The wearer of a forearm housing changes its 9 V block with one hand and no tool; this part carries the block in and out.

Datum: on the housing's bed, opposite the middle of the window and 13.7 inside it; x along the wall, y inward, z up, mm.

- Block 48.5 × 26.5 × 17.5, on edge; 51.7 long with its snap. Some makes are 2 thinner; a foam cushion 36 × 16 × 6 takes that up.
- Window 62.5 wide, 31.4 high. The wall's outer face leans from y −13.7 at the bed to −14.8 at z 30.5; finish flush.
- Lugs over the block at z 31.4.
- Cheeks at x ±31.25, 14 high, each with a notch 1.1 deep from y −11 to −7.5.
- Two stops at y 10.35, 34 apart, undercut 3.3 at 45°.
- A fingertip reaches in from below as far as y −6.8, 24 wide.

Loaded, it weighs about 60 g and must hold against 6 N. 25 a year.

The drawer needs springs, a tray and a finger grip in one piece, so it is printed in ABS. It stands on its floor, and the spring arms bend along the layers, not across them.

Each end has an arm 1.6 mm thick, about 18 mm from root to barb. The barb is 1.1 mm high and the play 0.3 mm, so the arm gives 0.8 mm: strain 1.5 × 1.6 × 0.8 / 18² = 0.6 %. Slopes of 25° inward and 45° outward make it shut at about 6 N and open at about 12 N, twice what it must hold. Both forces need a trial.

The 4 mm floor has a groove, 24 × 5 × 2.8 mm, to pull by, and a 12 mm hole through which a finger lifts the block. Kerbs only 14 mm high leave the block's ends free to grip. A recess in the front seats the cushion, and a 45° toe at the back goes under the stops and keeps the drawer from tipping.

CAD program (CadQuery, mm):

```python
"""Battery drawer."""

import math
import cadquery as cq

FRONT_FOOT = (True, False, False)
BOX_W = 100
BOX_H = 60
BOX_WALL = 2.5
BOX_DRAFT = 2
BATTERY_AT, BATTERY_PLAY = (23.5, -34.3, 6.8), 0.3  # its foot, its middle across the box, and its lower side
DRAWER_WALL = 1.6
DRAWER_PLAY = 0.3
DRAWER_BED = 0.3
DRAWER_KERB_H, DRAWER_BACK_H, DRAWER_LEAD_IN = 14, 20, 0.8  # the block's ends stand 16 above the kerbs, for finger and thumb
PULL_L, PULL_W, PULL_DEEP, PUSH_D = 24, 5, 2.8, 12  # under it: a groove to pull it by, and a hole through which a finger lifts the block
DETENT_GAP = 1.6
DETENT_END_GAP = 0.8
BARB_H = 1.1
BARB_IN = 25
BARB_OUT = 45
STOP_PITCH = 34
STOP_W = 6
TOE = 3
CUSHION_L, CUSHION_W, CUSHION_T, CUSHION_SQUEEZE, CUSHION_SEAT, CUSHION_Z = 36, 16, 6, 2, 1, 19
BATTERY_W = 26.5
BATTERY_D = 17.5
BATTERY_CASE = 46.2
SNAP_TOP = 51.7


def wall_in(z):
    """How far within the rim's outline the box's wall has its inner face at this height."""
    return BOX_WALL + (BOX_H - z) * math.tan(math.radians(BOX_DRAFT))


DRAWER_AT = (BATTERY_AT[0] + SNAP_TOP / 2, BATTERY_AT[1], BOX_WALL + DRAWER_BED)  # the drawer's origin: under the middle of the block with its snap
DRAWER_FLOOR, POCKET_L = BATTERY_AT[2] - DRAWER_AT[2], SNAP_TOP + 2 * BATTERY_PLAY
DRAWER_L, DRAWER_H = POCKET_L + 4 * DRAWER_WALL + 2 * DETENT_GAP, DRAWER_FLOOR + BATTERY_W
CUSHION_AT = ((BATTERY_CASE - SNAP_TOP) / 2, CUSHION_SQUEEZE - CUSHION_T - BATTERY_D / 2, CUSHION_Z)
POCKET_FRONT, POCKET_BACK = CUSHION_AT[1] + CUSHION_SEAT, BATTERY_D / 2
DRAWER_BACK, DETENT_END = POCKET_BACK + DRAWER_WALL, POCKET_FRONT + DETENT_END_GAP


def wall_face(z):
    """The y of the thumb-side wall's outer face at this height, both in the drawer's frame."""
    return wall_in(DRAWER_AT[2] + z) - BOX_WALL - BOX_W / 2 - DRAWER_AT[1]


def barbs(half):
    """The drawer's two barbs, on faces so far from its middle."""
    crest = DETENT_END + BARB_H / math.tan(math.radians(BARB_OUT))
    return (
        cq.Workplane("XY")
        .polyline([(half, DETENT_END), (half + BARB_H, crest), (half, crest + BARB_H / math.tan(math.radians(BARB_IN)))])
        .close()
        .extrude(DRAWER_KERB_H)
        .mirror("YZ", union=True)
    )


def toe(size):
    """The section of the 45 degree toe along the drawer's back."""
    return (
        cq.Workplane("YZ")
        .polyline([(DRAWER_BACK, 0), (DRAWER_BACK + size, 0), (DRAWER_BACK, size)])
        .close()
    )


# tray, with a spring arm beside each kerb that grows from its back
slot_x = DRAWER_L / 2 - DRAWER_WALL - DETENT_GAP / 2
arm_x = (DRAWER_L - DRAWER_WALL) / 2
slots = (
    cq.Workplane("XY")
    .pushPoints([(-slot_x, POCKET_FRONT), (slot_x, POCKET_FRONT)])
    .slot2D(2 * (POCKET_BACK - POCKET_FRONT), DETENT_GAP, 90)
    .extrude(DRAWER_KERB_H)
)
end_gaps = (
    cq.Workplane("XY")
    .pushPoints([(-arm_x, POCKET_FRONT), (arm_x, POCKET_FRONT)])
    .rect(DRAWER_WALL, 2 * DETENT_END_GAP)
    .extrude(DRAWER_KERB_H)
)
pocket = (
    cq.Workplane("XY", origin=(0, POCKET_FRONT, DRAWER_FLOOR))
    .box(POCKET_L, POCKET_BACK - POCKET_FRONT, DRAWER_KERB_H, centered=FRONT_FOOT)
)
drawer = (
    cq.Workplane("XY", origin=(0, POCKET_FRONT, 0))
    .box(DRAWER_L, DRAWER_BACK - POCKET_FRONT, DRAWER_KERB_H, centered=FRONT_FOOT)
    .edges("|Z and >Y")
    .chamfer(DRAWER_LEAD_IN)
    .cut(slots)
    .cut(end_gaps)
    .union(barbs(DRAWER_L / 2))
    .cut(pocket)
)

# back and toe; the front leans with the box's wall
back = (
    cq.Workplane("XY", origin=(0, POCKET_BACK, 0))
    .box(POCKET_L, DRAWER_WALL, DRAWER_BACK_H, centered=FRONT_FOOT)
    .edges(">Z and <Y")
    .chamfer(DRAWER_LEAD_IN)
)
front = (
    cq.Workplane("YZ")
    .polyline([(wall_face(0), 0), (POCKET_FRONT, 0), (POCKET_FRONT, DRAWER_H), (wall_face(DRAWER_H), DRAWER_H)])
    .close()
    .extrude(DRAWER_L / 2, both=True)
)
drawer = (
    drawer.union(back)
    .union(toe(TOE).extrude((STOP_PITCH + STOP_W) / 2, both=True))
    .union(front)
)

# the cushion's seat, the groove to pull by, and the finger's hole
seat = (
    cq.Workplane("XY", origin=(*CUSHION_AT[:2], CUSHION_Z - CUSHION_W / 2))
    .box(CUSHION_L + 2 * DRAWER_PLAY, CUSHION_SEAT, DRAWER_H, centered=FRONT_FOOT)
)
groove = (
    cq.Workplane("XY", origin=(0, POCKET_FRONT, 0))
    .box(PULL_L, PULL_W, PULL_DEEP, centered=FRONT_FOOT)
)
finger_hole = (
    cq.Workplane("XY", origin=(0, POCKET_BACK - DRAWER_WALL - PUSH_D / 2, 0))
    .circle(PUSH_D / 2)
    .extrude(DRAWER_FLOOR)
)
result = drawer.cut(seat).cut(groove).cut(finger_hole)
```
